The top of a toy boxer's head needs a crest that a child presses on last, across the joint between the mask and the back of the head. The mask's top has two sockets, 2 mm across, 3 mm deep and 7.2 mm apart. From the line between them the top is nearly level for 4.3 mm forward, then falls 7.2 mm over the next 8.5 mm. The joint is 4.7 mm behind that line, and by 12.7 mm behind it the rear shell has dropped 2.6 mm from its height at the joint. It will be hit by plastic gloves and dropped off tables, and its weight rides on a head that has to tip easily. We make 60,000 robots a year.

Low weight matters most here, because the crest sits at the far end of a rocking head. It is therefore a hollow ABS shell with 1.3 mm walls, standing about 6 mm above the mask.

The underside follows the given profile: 0.1 mm off the mask's top, and a few tenths clear of the rear shell, so that the two pegs seat it and the shell behind never props it up. It runs on past the joint and hides it. Two ribbed pegs, 2 mm across, enter the mask by about 2.8 mm; 3.4 mm bosses carry them up to the roof, so a knock from above goes straight down the bosses onto the mask. The sides lean inward towards the top, which gives them draft. An open-and-shut mould makes it, with the hollow and the pegs in the core.

The part in CadQuery (millimetres):

```python
"""Crown. The origin is the head's centre, with the front toward -Y and the top toward +Z: the line between the mask's two sockets lies at Y = -1.2, and the mask's top there at Z = 14.8."""

import math
import cadquery as cq

DRAFT = 1
BORE_DRAFT = 0.5
TIGHT, RIB, CORE_PLAY = 0.095, 0.4, 0.16  # a peg's crush ribs over its socket, their width, and the socket over the peg's core
LEAD = 0.3  # lead-in on pegs, sockets and bores
WALL = 1.3
CROWN_PEG = (3.6, -1.2)


def round_of(at, profile):
    """A revolve along Z; profile: (diameter, level)."""
    corners = [(0, profile[0][1]), *((d / 2, z) for d, z in profile), (0, profile[-1][1])]
    return cq.Workplane("XZ", origin=(*at, 0)).polyline(corners).close().revolve(360, (0, 0), (0, 1))


def taper(length, draft):
    return 2 * abs(length) * math.tan(math.radians(draft))


def boss(at, d, start, end):
    """A drafted drum, widest at its start."""
    return round_of(at, [(d, start), (d - taper(end - start, DRAFT), end)])


def peg(at, d, root, tip):
    """A round core with four raised ribs, which crush in a socket of d, so that the boss round it is hardly stretched."""
    small = d - taper(root - tip - LEAD, BORE_DRAFT)
    crests = round_of(at, [(d + TIGHT, root), (small + TIGHT, tip + LEAD), (small + TIGHT - 2 * LEAD, tip)])
    core = round_of(
        at,
        [
            (d - CORE_PLAY + taper(LEAD, BORE_DRAFT), root + LEAD),
            (small - CORE_PLAY - taper(2 * LEAD, BORE_DRAFT), tip - LEAD),
        ],
    )
    base = cq.Workplane("XY", origin=(*at, tip - LEAD))
    height = root - tip + 2 * LEAD
    for size in ((2 * d, RIB), (RIB, 2 * d)):
        core = core.union(base.rect(*size).extrude(height, combine=False))
    return core.intersect(crests)


def across(a, b):
    """The facet that runs along x through two points of the side view."""
    return (0, *a), (0, *b), (1, *a)


def mirrored(at):
    return [at, (-at[0], *at[1:])]


HEAD_SEAM = 3.5
CROWN_TAIL = 12.8
CROWN = [
    ((8.4, 0, 14), (7.2, 0, 20), (8.4, 5, 14)),
    ((0, -15, 7), (0, -14.6, 16.6), (8.3, -12.1, 9.6)),
    ((3.3, -13.7, 16.6), (6.9, -8.4, 19.2), (8.4, -12, 9.6)),
    across((-15, 8.4), (-13.6, 16.8)),
]


def crest(w):
    """The crown's side view, bounded by its facets, all moved in by w."""
    body = (
        cq.Workplane("YZ")
        .moveTo(-16, 0)
        .lineTo(-16, 15.6 - w)
        .threePointArc((-8, 19.5 - w), (2.4, 21 - w))
        .threePointArc((8.6 - w / 2, 18.6 - w), (13.6 - w, 12 - w / 2))
        .lineTo(14 - w, 0)
        .close()
        .extrude(40, both=True)
    )
    inside = cq.Vector(0, 0, 14)
    for facet in CROWN:
        a, b, c = (cq.Vector(*p) for p in facet)
        out = (b - a).cross(c - a).normalized()
        if out.dot(a - inside) < 0:
            out = out * -1
        beyond = cq.Workplane(cq.Plane(origin=(a - out * w).toTuple(), normal=out.toTuple())).rect(300, 300).extrude(200)
        body = body.cut(beyond)
        if abs(out.x) > 1e-6:
            body = body.cut(beyond.mirror("YZ"))
    return body


# lip on the crest's front edge
lip = (
    cq.Workplane("XY", origin=(0, (-13.55 - 12.4) / 2, 16.2))
    .rect(6.4, 13.55 - 12.4)
    .extrude(17.8 - 16.2, taper=DRAFT)
)

crown = crest(0).union(lip).cut(crest(WALL))

boss_limit = crest(0.6)
for at in mirrored(CROWN_PEG):
    crown = crown.union(boss(at, 3.4, 22, 14).intersect(boss_limit))

below = (
    cq.Workplane("YZ")
    .polyline(
        [
            (-16.4, 5.15),
            (-5.5, 14.4),
            (HEAD_SEAM, 15.5),
            (8, 14.9),
            (11.5, 13.3),
            (12, CROWN_TAIL),
            (15, CROWN_TAIL),
            (15, -5),
            (-16.4, -5),
        ]
    )
    .close()
    .extrude(80, both=True)
)
crown = crown.cut(below)

for at in mirrored(CROWN_PEG):
    crown = crown.union(peg(at, 2, 15.4, 12))

result = crown
```
